- Pale upper cover at the front and rear of an outdoor robot, between two corner covers whose section it continues.
- Datum: ground and the robot's centre; y points out of the end.
- Section to match: y 397 at height 265, 402 from 273.5 to 295, sloping to 376.5 at 358.
- Seams with the corner covers at 140 mm each side.
- A 2 mm roof sheet, edge at y 374, lies with its top at 358 and needs a ledge.
- Fixings: frame shelves at height 322 with M4 threads at ±130, y 353; M3 threads behind the black end shell at ±87, height 269.5. The shell's face is at y 388.
- A flat Wi-Fi or radio antenna, 70 × 16 mm, sticks to the inside and must work through the cover.
- Rain, sun, hand pushes, -10 to 40 °C. 300 a year.

The antenna rules out metal. The panel also needs a ledge, lugs and bosses on its inside, which a formed sheet couldn't have in one piece. At 300 a year a simple mould should pay, so I take PC-ABS, which is tough in the cold, and paint it against the sun.

The wall is about 3 mm. Everything inside points along y, the way the mould opens: two ribbed lugs run back to the frame's shelves, two tapered bosses reach the end shell, and two upright ribs at ±45 mm stiffen the face against a push. The lugs have 0.6° of draft. Their undersides lie flat on the shelves and their tops slope by 1.2°, so the mould's opening line must rise 0.6° outward to share this between the two. Level tops on the upright ribs would catch on that line by 0.1 mm over their 8 mm, so they too fall 1.2° inward.

The ledge for the roof sheet is 2 mm deep, so the sheet lies flush. The M3 heads sink into tapered counterbores low on the face. The lugs' holes are at right angles to the mould's opening and would need slides, so they are drilled in a jig afterwards. Each side stops 0.2 mm short of its seam line.

The model, in build123d:

```python
"""End panel."""

import functools
from math import cos, radians, sin, tan
from build123d import *

CORNER = 30  # angle of the cut corners to the ends
WAIST = (250, 402, 431.5, 40)
CROWN = (221, 376.5, 403.5, 28)
SHELL = (239, 388, 417, 30)
HEM_Z, BELT_Z, KNEE_Z, TOP_Z = 265, 273.5, 295, 358
HEM_IN, WALL, LIP, SEAM_X, GAP = 5, 3, 2.5, 140, 0.4
HEM_SCREW_X, HEM_SCREW_Z = 87, 269.5
DRAFT = 0.6
LUG_T = 3.4
SKIN_T = 2
ROOF_Z = TOP_Z - SKIN_T
SHELF_Z = 322
END_PANEL_SCREW = (130, 353)
SIDES = (-1, 1)
CUT = Mode.SUBTRACT


def outline(points):
    """A closed sketch through (x, y) or (x, y, corner radius)."""
    if sum(a[0] * b[1] - a[1] * b[0] for a, b in zip(points, [*points[1:], points[0]])) < 0:
        points = points[::-1]
    with BuildSketch() as sketch:
        Polygon(*[p[:2] for p in points], align=None)
        for x, y, radius in (p for p in points if len(p) > 2 and p[2]):
            fillet(sketch.vertices().sort_by_distance((x, y, 0))[0], radius)
    return sketch.sketch


def along_y(y):
    """Sketch in (x, z), extruded toward -y."""
    return Plane.XZ.offset(-y)


def level(z):
    return Plane.XY.offset(z)


def block(xs, ys, zs, mode=Mode.ADD):
    with Locations((sum(xs) / 2, sum(ys) / 2, sum(zs) / 2)):
        Box(*(abs(b - a) for a, b in (xs, ys, zs)), mode=mode)


def pins(starts, way, diameter, length, mode=Mode.ADD):
    with Locations(*[Plane(start, z_dir=way) for start in starts]):
        Cylinder(diameter / 2, length, align=(Align.CENTER, Align.CENTER, Align.MIN), mode=mode)


def holes(starts, way, diameter, depth):
    pins(starts, way, diameter, depth, CUT)


def four(x, y, z):
    return [(i * x, j * y, z) for j in SIDES for i in SIDES]


UP = (0, 0, 1)
FORE = (0, 1, 0)
SIN, COS = sin(radians(CORNER)), cos(radians(CORNER))


def corners(shape, inset=0.0):
    """The two ends of the front right cut of a plan outline: at the side, and at the end."""
    width, length, distance, _ = (size - inset for size in shape)
    return (width, (distance - width * SIN) / COS), ((distance - length * COS) / SIN, length)


def plan(shape, inset=0.0):
    side, end = corners(shape, inset)
    half = [side, end, (-end[0], end[1]), (-side[0], side[1])]
    return outline([(s * x, s * y, shape[3] - inset) for s in (1, -1) for x, y in half])


@functools.cache
def pale_body(inset=0.0):
    """The solid that the pale covers are cut from; with an inset, the room inside them."""
    rows = [(WAIST, HEM_IN, HEM_Z), (WAIST, 0, BELT_Z), (WAIST, 0, KNEE_Z), (CROWN, 0, TOP_Z)]
    with BuildPart() as body:
        loft([level(z) * plan(shape, step + inset) for shape, step, z in rows], ruled=True)
    return body.part


@functools.cache
def pale_shell():
    """The ring of pale covers, with the ledge that the top covers lie on. Its inner steps slope toward the core."""
    wall, under = WALL + 0.3, ROOF_Z - WALL
    shoulder = [a + (b - a) * (under - KNEE_Z) / (TOP_Z - KNEE_Z) for a, b in zip(WAIST, CROWN)]
    rows = [(WAIST, HEM_IN + wall, HEM_Z - 1), (WAIST, HEM_IN + wall, HEM_Z + 0.3), (WAIST, wall, BELT_Z), (WAIST, wall, KNEE_Z), (shoulder, wall, under)]
    rows += [(CROWN, 7, under + 0.2), (CROWN, 7, ROOF_Z - 0.3), (CROWN, LIP - 0.3, ROOF_Z), (CROWN, LIP - 0.3, TOP_Z - 0.25), (CROWN, -1, TOP_Z - 0.05), (CROWN, -1, TOP_Z + 1)]
    with BuildPart() as shell:
        add(pale_body())
        loft([level(z) * plan(shape, inset) for shape, inset, z in rows], ruled=True, mode=CUT)
    return shell.part


def lug(screw, angle, extra=0):
    """A ribbed tongue that lies on a shelf of the frame and runs out to the skin, the way the mould opens; extra widens it to the left."""
    way, slope = Vector(cos(radians(angle)), sin(radians(angle))), tan(radians(DRAFT))

    def section(reach, width, height):
        return Plane(Vector(*screw, SHELF_Z + height / 2) + way * reach + Vector(UP).cross(way) * extra / 2, x_dir=Vector(UP).cross(way), z_dir=way) * outline([p[:2] for p in (four(width / 2, height / 2, 0)[k] for k in (0, 1, 3, 2))])

    loft([section(reach, 14 + extra + 2 * slope * reach, LUG_T + 2 * slope * reach) for reach in (-6, 70)])
    loft([section(reach, 1.4 + 2 * slope * reach, height) for reach, height in ((6, 2), (70, 18))])


def hem_counterbores(mode):
    with Locations(*[Plane((s * HEM_SCREW_X, SHELL[1] + 3, HEM_SCREW_Z), z_dir=FORE) for s in SIDES]):
        Cone(3.1, 3.4, 12, align=(Align.CENTER, Align.CENTER, Align.MIN), mode=mode)


drilled = True

x, y = END_PANEL_SCREW
fall = 2 * tan(radians(DRAFT))  # of the upright ribs' tops toward the core, as on the lugs
with BuildPart() as inner:  # lugs, ribs and screw bosses
    for s in SIDES:
        lug((s * x, y), 90)
        loft([along_y(depth) * outline([(s * 45 - half, BELT_Z - low), (s * 45 + half, BELT_Z - low), (s * 45 + half, ROOF_Z - 5 + fall * (depth - CROWN[1])), (s * 45 - half, ROOF_Z - 5 + fall * (depth - CROWN[1]))]) for depth, half, low in ((368, 0.7, -75), (394, 1, 0), (404, 1.1, 3))], ruled=True)
        with Locations(Plane((s * HEM_SCREW_X, SHELL[1], HEM_SCREW_Z), z_dir=FORE)):
            Cone(4.2, 5.6, 14, align=(Align.CENTER, Align.CENTER, Align.MIN))
    add(pale_body(1.5), mode=Mode.INTERSECT)
with BuildPart() as panel:
    add(pale_shell())
    block((-SEAM_X + GAP / 2, SEAM_X - GAP / 2), (300, 450), (250, 370), Mode.INTERSECT)
    add(inner.part)
    if drilled:
        holes([(s * x, y, SHELF_Z) for s in SIDES], UP, 4.8, 6)
    holes([(s * HEM_SCREW_X, SHELL[1], HEM_SCREW_Z) for s in SIDES], FORE, 3.6, 4)
    hem_counterbores(CUT)

result = panel.part
```
